- Closes the inner end of a drone's hollow arm, so that spray drawn along the tube doesn't reach the electronics.
- Tube bore: 37 mm. The bung sits 14 mm in from the open end.
- A screw's tip stands 1 mm into the bore, 6 mm from that end; the bung must pass it.
- A braided cable loom about 10 mm thick runs through the middle. Its plugs are already on, and it must be held from sliding and chafing.
- Loads: only the loom's own weight and vibration.
- A dealer must be able to pull it out by hand and use it again.
- Four for each drone, 4,000 a year.

Nothing here carries load, so a soft plug that holds by its own squeeze is enough. Closed-cell foam suits it: it doesn't soak up spray, and it gives way as it passes the screw's tip.

A steel-rule die cuts it from 6 mm sheet in one stroke. The disc is 39 mm across; at 2 mm over the bore it stays put without glue. Die-cut foam of this size can come out more than half a millimetre small. A disc only 0.6 mm over the bore could lose its whole squeeze to that, and then nothing would hold or seal it. The hole in the middle is 9.5 mm, so it grips a 10 mm loom.

The plugs can't pass that hole. A slit from the hole to the rim lets the bung open and go on from the side. It is a plain cut from a single rule, with no width, because a steel-rule die can't take a strip as thin as 0.6 mm out of the foam. Pressing the disc into the tube tends to keep the cut shut. The program draws it 0.01 mm wide, only so that the solid shows it; for the die it is one line.

The part in OpenSCAD (millimetres):

```openscad
// Loom bung. Slit to go over the arm's loom, which it grips; it shuts the tube against spray

$fn = 96;

TUBE_D = 40;
TUBE_WALL = 1.5;
LOOM_D = 9.5;
BUNG_T = 6;
BUNG_SQUEEZE = 2;  // more than die-cut foam can come out small
BUNG_SLIT = 0.01;  // a single rule's cut: it has no width, but the solid needs a trace of one

linear_extrude(BUNG_T)
    difference() {
        circle((TUBE_D + BUNG_SQUEEZE) / 2 - TUBE_WALL);
        circle(LOOM_D / 2);
        translate([0, -BUNG_SLIT / 2])
            square([TUBE_D, BUNG_SLIT]);
    }
```
